An MPO plug is locked by a sleeve that slides along it: forward it holds the adapter's two hooked arms shut, and pulled back it frees them. Design that sleeve.

Datum: optical plane and plug axis. The standard allows 12.4 x 7.7 outside. The plug's body is 8.44 x 4.95, widening to 8.6 at its sides behind 9.3; its key ends at 9.1 and stops the sleeve there. A flange at 23.4 stops it after 2.4 of travel.

The arms are 2 high, their outer faces 5.5 from the axis; they hook at 8.3 and end at 10.1. The adapter is slotted at its sides to let the sleeve reach them.

Two return springs, 1.1 outside, lie 4.9 each side of the axis, backed by 1.1 pegs that start at 20.5. Fitted length is 8.5; at full pull they give 5 N together.

Fingers must grip it. Humidity to 85%, V-0 plastic. 50,000 a year.

The arms and springs leave only about 0.6 mm of wall inside the 12.4 allowed. PA6 V0 fills that, and the sleeve sets no optical distance, so a little moisture growth is harmless there. Outside it is not: at 85% humidity PA6 grows by about 1.5%, which would take a sleeve of the full 12.4 x 7.7 to 12.6 x 7.8. The outside is therefore 12.2 x 7.55 dry, toleranced downward only, and grows to 12.38 x 7.66. That leaves 0.53 mm of wall beside the arms and 0.45 mm under the grooves, which PA6 still fills.

It runs from 9.1 to 21, so the flange stops it after exactly 2.4. The bore is 8.8 x 5.15, with 0.1 a side on the plug.

In front, channels whose outer walls are 11.1 apart pass over the arms with 0.1 clearance and keep them from spreading. Ears 2.4 high reach 1 mm further forward, to 8.1, so the arms are backed right at their hooks at 8.3.

Behind, a slot from 12 back houses the two springs and slides over their pegs. The front channels end at 10.5, which leaves a 1.5 mm web for the springs to push on.

Four shallow grooves round the sides give a grip for the 5 N pull. The mould parts across the width to form them, with a core from each end.

The part in CadQuery (millimetres):

```python
"""MPO sleeve."""

import cadquery as cq

PLAY = 0.1
GAP = 0.2
LC_CORNER = 0.4
MPO_RIDGE = 9.54
MPO_H = 4.95
# Outside when dry: PA6 grows about 1.5% at 85% humidity, and 12.4 x 7.7 is allowed
SLEEVE_W = 12.2
SLEEVE_H = 7.55
MPO_HALF = 10.3
CLAW_T = 0.65
CLAW_H = 2
SLEEVE_Z = 9.1
SLEEVE_END = 21
SLEEVE_R = 1.8
SLEEVE_EAR = 1
GRIPS, GRIP_PITCH, GRIP_DEPTH, GRIP_R = 4, 2, 0.1, 2.4
SLEEVE_SPRING = dict(wire=0.2, outer=1.1, active_coils=24, free_length=9.2, fitted_length=8.5)
TAIL_W = 8.6
SLEEVE_SEAT = 12
RETURN_X = 4.9
CLAW_X = (MPO_RIDGE + PLAY) / 2


def rounded_block(width, height, radius, length):
    return cq.Workplane("XY").rect(width, height).extrude(length).edges("|Z").fillet(radius)


sleeve = rounded_block(SLEEVE_W, SLEEVE_H, SLEEVE_R, SLEEVE_END - SLEEVE_Z).translate((0, 0, SLEEVE_Z))
ears = (
    cq.Workplane("XY", origin=(0, 0, SLEEVE_Z))
    .rect(SLEEVE_W, CLAW_H + 2 * GAP)
    .extrude(-SLEEVE_EAR)
)
sleeve = sleeve.union(ears)

# Grip grooves round both sides
groove = (
    cq.Workplane("XY")
    .rect(SLEEVE_W, SLEEVE_H)
    .extrude(GRIP_PITCH / 2)
    .cut(rounded_block(SLEEVE_W - 2 * GRIP_DEPTH, SLEEVE_H, GRIP_R, GRIP_PITCH / 2))
)
for n in range(1, GRIPS + 1):
    sleeve = sleeve.cut(groove.translate((0, 0, SLEEVE_END - n * GRIP_PITCH)))

sleeve = sleeve.cut(rounded_block(TAIL_W + 2 * PLAY, MPO_H + 2 * PLAY, LC_CORNER, SLEEVE_END))

# Channels: in front they lock the claws, behind they house the return springs
claw_channel = (
    cq.Workplane("XY")
    .rect(2 * (CLAW_X + CLAW_T + PLAY), CLAW_H + 2 * GAP)
    .extrude(MPO_HALF + GAP)
)
spring_d = SLEEVE_SPRING["outer"] + 2 * PLAY
spring_channel = (
    cq.Workplane("XY", origin=(0, 0, SLEEVE_SEAT))
    .slot2D(2 * RETURN_X + spring_d, spring_d)
    .extrude(SLEEVE_END)
)
result = sleeve.cut(claw_channel).cut(spring_channel)
```
